- Closes the drive end of a servo motor, carries its main bearing and bolts it to the machine.
- Datum: mounting face z = 0, z into the motor; angles from horizontal.
- Machine: 180 mm square face, pilot bore for 114.3 h7, four M12 bolts on a 200 circle at 45°.
- Housing: front face at z = 18, register 166 H7 and 12.5 deep; eight M8 threads 22 deep on a 186 circle, at 30° and 60° in each quadrant; a 4 mm dowel standing out 4 at radius 88.5, 74°.
- Bearing 80 x 18, z = 11 to 29, held from behind by a plate 128 across and 4 thick with M5 screws on a 112 circle at 45°.
- Lip seal 58 x 8, z = -1.5 to 6.5.
- Bearing load 1,930 N radial, 700 N forward, 490 N rearward; torque 67 N m.
- Windings start at z = 40. Coolant spray. 3,000 a year.

At 3,000 a year a gravity die pays, and A356 gives a sound casting with ribs that would be slow to mill. The casting is coated first; the flange face and fits are then cut from 1.5 mm of stock and stay bright and true.

The flange is 18 thick. Inside its rim, eight ribs 5 thick at their tips tie the bearing's hub to the spigot, and the web between them is only 6.5. The hub has 6 of wall round the 80 H7 seat. It ends at z = 28.75, 0.25 short of the bearing, so the plate clamps the ring and not the hub. Forward load goes straight into the shoulder at z = 11.

The spigot is 165.96 h6 with an O-ring groove near its root and a 6.5 land that centres it. Counterbores 9 deep sink the M8 heads below the mounting face. A 25 mm screw then has 16 in the housing.

CAD program (FreeCAD, mm):

```python
"""Front shield."""

import math
import FreeCAD as App
import Part
from FreeCAD import Vector

FRAME = 180
FLANGE_T, FLANGE_CORNER_D, FLANGE_CORNER_R = 18, 233, 8
PILOT_D, PILOT_H = 114.3, 3.2  # 180-frame flange: pilot 114.3 h7
MOUNT_PCD, MOUNT_HOLE_D = 200, 13.5  # 180-frame flange: four M12 bolts
POCKET_R, POCKET_WEB, POCKET_DEPTH, POCKET_CORNER_R = (35.5, 44.5), 11, 3.5, 2
TIE_PCD, TIE_ANGLES = 186, (30, 60)
TIE_HOLE_D = 9
TIE_SINK_D = 14
TIE_SINK_H = 9
DOWEL_OUT = 4
DOWEL_HOLE_D = 4.3
DOWEL_R = 88.5
DOWEL_ANGLE = 74
LEAD_IN = 0.5
STOCK = 1.5
DRAFT, CORE_DRAFT = 1, 2  # outside and inside
REGISTER_D = 166
REGISTER_LEAD = 2
SPIGOT_L = 12
SPIGOT_PLAY = 0.04
RING_GROOVE_W = 3
RING_GROOVE_DEPTH = 1.5
SHIELD_WALL = 6.5
SHIELD_ROOM_D = 157
SHIELD_RIB_T = 5
SHIELD_RIBS = 8
SHIELD_CORNER_R = 3
CAST_R = 2
FRONT_BEARING, FRONT_BEARING_X = (40, 80, 18), 11  # ISO 15, 6208: bore, outside, width
HUB_WALL = 6
SEAL, SEAL_X = (40, 58, 8), -1.5  # lip seal TC: shaft, outside, width
SEAL_STOP_D, BEARING_RELIEF_D, BEARING_RELIEF_L = 54, 72, 2
KEEPER_X = FRONT_BEARING_X + FRONT_BEARING[2]
KEEPER_D = 128
KEEPER_PCD = 112
KEEPER_NIP = 0.25
KEEPER_PLAY = 0.5
KEEPER_SCREW_D = 5
KEEPER_BOSS_D = 11
KEEPER_THREAD_L = 12
ORIGIN, AXIS_Z = Vector(0, 0, 0), Vector(0, 0, 1)


def sin(degrees):
    return math.sin(math.radians(degrees))


def cos(degrees):
    return math.cos(math.radians(degrees))


def tan(degrees):
    return math.tan(math.radians(degrees))


def polar(radius, degrees):
    return radius * cos(degrees), radius * sin(degrees)


def diagonals(pcd):
    return [polar(pcd / 2, 45 + 90 * k) for k in range(4)]


TIE_POINTS = [polar(TIE_PCD / 2, 90 * k + a) for k in range(4) for a in TIE_ANGLES]
DOWEL_POINT = polar(DOWEL_R, DOWEL_ANGLE)
SPIGOT_D = REGISTER_D - SPIGOT_PLAY
RING_X = REGISTER_LEAD + RING_GROOVE_W / 2
DOWEL_HOLE_L = DOWEL_OUT + 1
FRONT_HUB_END = KEEPER_X - KEEPER_NIP


def turned(points):
    """A solid revolved about z, from corners (radius, z)."""
    corners = [Vector(r, 0, z) for r, z in points]
    face = Part.Face(Part.makePolygon(corners + corners[:1]))
    return face.revolve(ORIGIN, AXIS_Z, 360)


def beside(radius, offset, degrees):
    """The point at a radius from the axis and at an offset to the left of a ray."""
    return polar(radius, degrees + math.degrees(math.asin(offset / radius)))


def crossing(x1, r1, x2, r2):
    """The upper crossing of two circles centred on the x axis."""
    d = x2 - x1
    a = (d ** 2 + r1 ** 2 - r2 ** 2) / (2 * d)
    return x1 + a, math.sqrt(r1 ** 2 - a ** 2)


def rounded_wire(corners, radius, z):
    """A closed outline with rounded corners, counterclockwise at height z.

    Each corner is (centre of its rounding, side to the next corner). A side is None if straight,
    or (x of the arc's centre, way), with way 1 if the arc bulges outward and -1 if inward.
    """
    centres = [Vector(x, y, z) for (x, y), side in corners]
    count = len(corners)
    sides = []
    for k, (point, side) in enumerate(corners):
        a, b = centres[k], centres[(k + 1) % count]
        if side is None:
            out = (b - a).cross(AXIS_Z).normalize() * radius
            start, end = a + out, b + out
            edge = Part.LineSegment(start, end).toShape()
        else:
            x, way = side
            middle = Vector(x, 0, z)
            u, v = (a - middle).normalize(), (b - middle).normalize()
            start, end = a + u * (way * radius), b + v * (way * radius)
            top = middle + (u + v).normalize() * (start - middle).Length
            edge = Part.Arc(start, top, end).toShape()
        sides.append((start, end, edge))
    edges = []
    for k in range(count):
        following = (k + 1) % count
        centre, end, start = centres[following], sides[k][1], sides[following][0]
        top = centre + ((end - centre) + (start - centre)).normalize() * radius
        edges += [sides[k][2], Part.Arc(end, top, start).toShape()]
    return Part.Wire(edges)


def flange():
    """The flange between its machined faces, with the draft of the casting on its edge."""
    reach = FLANGE_CORNER_D / 2 - FLANGE_CORNER_R
    angle = math.degrees(math.acos((FRAME / 2 - FLANGE_CORNER_R) / reach))
    corners = []
    for k in range(4):
        corners += [(polar(reach, 90 * k + angle), (0, 1)), (polar(reach, 90 * k + 90 - angle), None)]
    wires = [rounded_wire(corners, FLANGE_CORNER_R - (z + STOCK) * tan(1.2 * DRAFT), z) for z in (0, FLANGE_T)]
    return Part.makeLoft(wires, True, True)


def tap_drill(d):
    return {3: 2.5, 4: 3.3, 5: 4.2, 8: 6.8}[d]


def thread_pitch(d):
    return {3: 0.5, 4: 0.7, 5: 0.8, 8: 1.25}[d]


def drill_depth(d, length):
    """The full diameter of a tap drill runs two pitches past the thread."""
    return length + 2 * thread_pitch(d)


def blind_thread(d, length):
    """The room of a blind tapped hole, from z = 0 down, with the 140 degree point of its drill."""
    r, deep = tap_drill(d) / 2, drill_depth(d, length)
    return turned([(0, 0), (d / 2, 0), (d / 2, -length), (r, -length), (r, -deep), (0, -deep - r * tan(20))])


def cored_room(corners, corner_r, depth, radius=CAST_R, draft=CORE_DRAFT):
    """What a core of the die leaves: a drafted room from z = 0 to depth (signed), rounded at the floor."""
    room = Part.makeLoft([rounded_wire(corners, corner_r, 0),
                          rounded_wire(corners, corner_r - abs(depth) * tan(draft), depth)], True, True)
    return room.makeFillet(radius, [e for e in room.Edges if abs(e.CenterOfMass.z - depth) < 0.001])


def shield_rooms(hub_d, boss_pcd, boss_d, depth):
    """The rooms between a shield's hub, ribs, screw bosses and rim."""
    size, pitch = SHIELD_CORNER_R, 360 / SHIELD_RIBS
    rib, rim, hub = SHIELD_RIB_T / 2 + size, SHIELD_ROOM_D / 2 - size, hub_d / 2 + size
    boss_x, boss = boss_pcd / 2, boss_d / 2 + size
    web_x, web = hub_d / 2 + 1, boss_d / 2 + 1.5 + size  # bosses close to the hub merge with it
    # the room to the left of a rib with a boss, the rib along x
    room = cored_room([
        ((boss_x + math.sqrt(boss ** 2 - rib ** 2), rib), None),
        (beside(rim, rib, 0), (0, 1)),
        (beside(rim, -rib, pitch), None),
        (beside(hub, -rib, pitch), (0, -1)),
        (crossing(0, hub, web_x, web), (web_x, -1)),
        (crossing(web_x, web, boss_x, boss), (boss_x, -1)),
    ], size, depth)
    pair = [room, room.mirror(ORIGIN, Vector(0, 1, 0))]
    return [r.rotated(ORIGIN, AXIS_Z, 45 + 90 * k) for k in range(4) for r in pair]


def pilot_pockets():
    """The three pockets in the face of the pilot, from z = 0 up."""
    size = POCKET_CORNER_R
    web, inner, outer = POCKET_WEB / 2 + size, POCKET_R[0] + size, POCKET_R[1] - size
    pocket = cored_room([
        (beside(outer, web, 30), (0, 1)),
        (beside(outer, -web, 150), None),
        (beside(inner, -web, 150), (0, -1)),
        (beside(inner, web, 30), None),
    ], size, POCKET_DEPTH, 1.5)
    return [pocket.rotated(ORIGIN, AXIS_Z, 120 * k) for k in range(3)]


def ring_spigot(d, root, length):
    """(radius, z) corners up a spigot from its root: the O-ring's groove, the land that centres the shield, and a lead-in at the tip."""
    r = d / 2
    near, far = root + RING_X - RING_GROOVE_W / 2, root + RING_X + RING_GROOVE_W / 2
    return [(r, near), (r - RING_GROOVE_DEPTH, near), (r - RING_GROOVE_DEPTH, far), (r, far),
            (r, root + length - LEAD_IN), (r - LEAD_IN, root + length)]


def front_seats():
    """(radius, z) corners from the tips of the ribs inward: the keeper's pilot, the hub's end, the bearing's seat and its relief."""
    keeper, seat, relief, tip = (KEEPER_D + KEEPER_PLAY) / 2, FRONT_BEARING[1] / 2, BEARING_RELIEF_D / 2, FLANGE_T + SPIGOT_L
    floor = FRONT_BEARING_X - BEARING_RELIEF_L
    return [(keeper + 0.3, tip), (keeper, tip - 0.3), (keeper, FRONT_HUB_END), (seat + LEAD_IN, FRONT_HUB_END), (seat, FRONT_HUB_END - LEAD_IN),
            (seat, FRONT_BEARING_X), (relief, FRONT_BEARING_X), (relief, floor), (SEAL_STOP_D / 2, floor)]


pilot, seal, stop, seal_end = PILOT_D / 2, SEAL[1] / 2, SEAL_STOP_D / 2, SEAL_X + SEAL[2]
tip = FLANGE_T + SPIGOT_L

# flange, pilot and spigot
core = turned([(0, -PILOT_H), (pilot - LEAD_IN, -PILOT_H), (pilot, LEAD_IN - PILOT_H), (pilot, FLANGE_T / 2), (SPIGOT_D / 2, FLANGE_T / 2),
               *ring_spigot(SPIGOT_D, FLANGE_T, SPIGOT_L), (0, tip)])
shield = flange().fuse(core).removeSplitter()

# seats of keeper, bearing and seal
shield = shield.cut(turned([(0, tip), *front_seats(), (stop, seal_end), (seal, seal_end), (seal, 1 - PILOT_H), (seal + LEAD_IN, -PILOT_H),
                            (0, -PILOT_H)]))

# cored rooms and pockets
rooms = shield_rooms(FRONT_BEARING[1] + 2 * HUB_WALL, KEEPER_PCD, KEEPER_BOSS_D, SHIELD_WALL - tip)
shield = shield.cut([room.translated(Vector(0, 0, tip)) for room in rooms])
shield = shield.cut([pocket.translated(Vector(0, 0, -PILOT_H)) for pocket in pilot_pockets()])

# holes
holes = [Part.makeCylinder(MOUNT_HOLE_D / 2, FLANGE_T, Vector(x, y, 0)) for x, y in diagonals(MOUNT_PCD)]
for x, y in TIE_POINTS:
    holes.append(Part.makeCylinder(TIE_HOLE_D / 2, FLANGE_T, Vector(x, y, 0)))
    holes.append(Part.makeCylinder(TIE_SINK_D / 2, TIE_SINK_H, Vector(x, y, 0)))
holes.append(Part.makeCylinder(DOWEL_HOLE_D / 2, DOWEL_HOLE_L, Vector(*DOWEL_POINT, FLANGE_T - DOWEL_HOLE_L)))
thread = blind_thread(KEEPER_SCREW_D, KEEPER_THREAD_L)
holes += [thread.translated(Vector(x, y, FRONT_HUB_END)) for x, y in diagonals(KEEPER_PCD)]
shield = shield.cut(holes)

result = shield.removeSplitter()
Part.show(result)
```
